- Hangs a robot arm's seat on the carriage of a lift, reaching out through a slot in the covers.
- Datum: the carriage's upright face, the centre line, and the seat's top face.
- Carriage: 12 mm thick, M8 threads at ±15 mm, 17.2 mm above the seat's top.
- Seat: 24 mm thick, lies below; M8 threads on the centre line, 10 and 27 mm out from the carriage.
- Slot: 58 mm wide, closed by brushes.
- The arm's round foot starts 39.5 mm out from the carriage.
- Load: 130 N m pulling the top away from the carriage, arm stretched and loaded. Two dowels between seat and carriage take twist and shear.
- A cable clip with an M5 screw sits on top, 15 mm left of centre and 29 mm out.
- The arm must come off without opening the lift. 50 a year.

All screws must be reachable from behind and above, with the lift closed. That makes the neck a solid block, milled from 6061-T6.

- It is 50 mm wide, which leaves 4 mm a side in the slot, and 36 mm deep, which stays 3.5 mm short of the arm's foot.
- Two M8 screws enter from the back in counterbores 22 mm deep. That leaves 14 mm under their heads, so M8 × 25 screws reach 11 mm into the carriage.
- Even if only the neck's lower edge bears on the carriage, 130 N m over 17.2 mm pulls with 7.6 kN, or 3.8 kN a screw. A tightened M8 holds about 15 kN.
- The height of 29.2 mm, with 9 mm counterbores, lets M8 × 40 screws reach nearly 20 mm into the seat.
- The upper edges are rounded by 6 mm, for the cables and brushes that pass there.
- An M5 thread in the top takes the clip.

CAD program (build123d, mm):

```python
"""Neck, drawn at its place in the robot: the carriage's face lies at y = 86, the seat's top at z = 322.8 and the centre line at x = 0; y points out from the carriage, z up."""

from build123d import *

UP = (Align.CENTER, Align.CENTER, Align.MIN)
CUT = Mode.SUBTRACT
CLEAR = {2.5: 2.9, 3: 3.4, 4: 4.5, 5: 5.5, 6: 6.6, 8: 9, 10: 10.5}
COUNTERBORE = {6: (11, 6.5), 8: (14, 9)}


def pair(x, y):
    return [(-x, y), (x, y)]


RAIL_Y = 46
RAIL_H = 28
CARRIAGE_Y = RAIL_Y + RAIL_H
CARRIAGE_T = 12
CARRIAGE_BACK = CARRIAGE_Y + CARRIAGE_T
NECK_W, NECK_BACK, NECK_TOP, NECK_SUNK = 50, 122, 352, 22
NECK_SCREWS = pair(15, 340)
SEAT_SCREWS = [(0, 96), (0, 113)]
NECK_CLIP = (-15, 115)
SHOULDER_Z = 412
BASE_RISE = 89.2
SEAT_TOP = SHOULDER_Z - BASE_RISE


def across_y(y):
    """The plane at y whose own x and y are the product's x and z; it looks toward the front."""
    return Plane.XZ.offset(-y)


def block(x, y, z, mode=Mode.ADD):
    with Locations(tuple(sum(span) / 2 for span in (x, y, z))):
        Box(*(abs(span[1] - span[0]) for span in (x, y, z)), mode=mode)


def rounds(d, z0, z1, at=((0, 0),), mode=Mode.ADD, plane=Plane.XY):
    with Locations(*(plane.location * Pos(x, y, min(z0, z1)) for x, y in at)):
        Cylinder(d / 2, abs(z1 - z0), align=UP, mode=mode)


def holes(d, z0, z1, at=((0, 0),), plane=Plane.XY):
    rounds(d, z0, z1, at, CUT, plane)


with BuildPart() as neck:
    block((-NECK_W / 2, NECK_W / 2), (CARRIAGE_BACK, NECK_BACK), (SEAT_TOP, NECK_TOP))
    fillet(neck.edges().filter_by(Axis.Y).group_by(Axis.Z)[-1], 6)
    holes(CLEAR[8], 0, 40, NECK_SCREWS, across_y(NECK_BACK))
    holes(COUNTERBORE[8][0], 0, NECK_SUNK, NECK_SCREWS, across_y(NECK_BACK))
    holes(CLEAR[8], SEAT_TOP, NECK_TOP, SEAT_SCREWS)
    holes(COUNTERBORE[8][0], NECK_TOP - COUNTERBORE[8][1], NECK_TOP, SEAT_SCREWS)
    holes(5, NECK_SCREWS[0][1], NECK_TOP, [NECK_CLIP])  # for the cable clip

result = neck.part
```
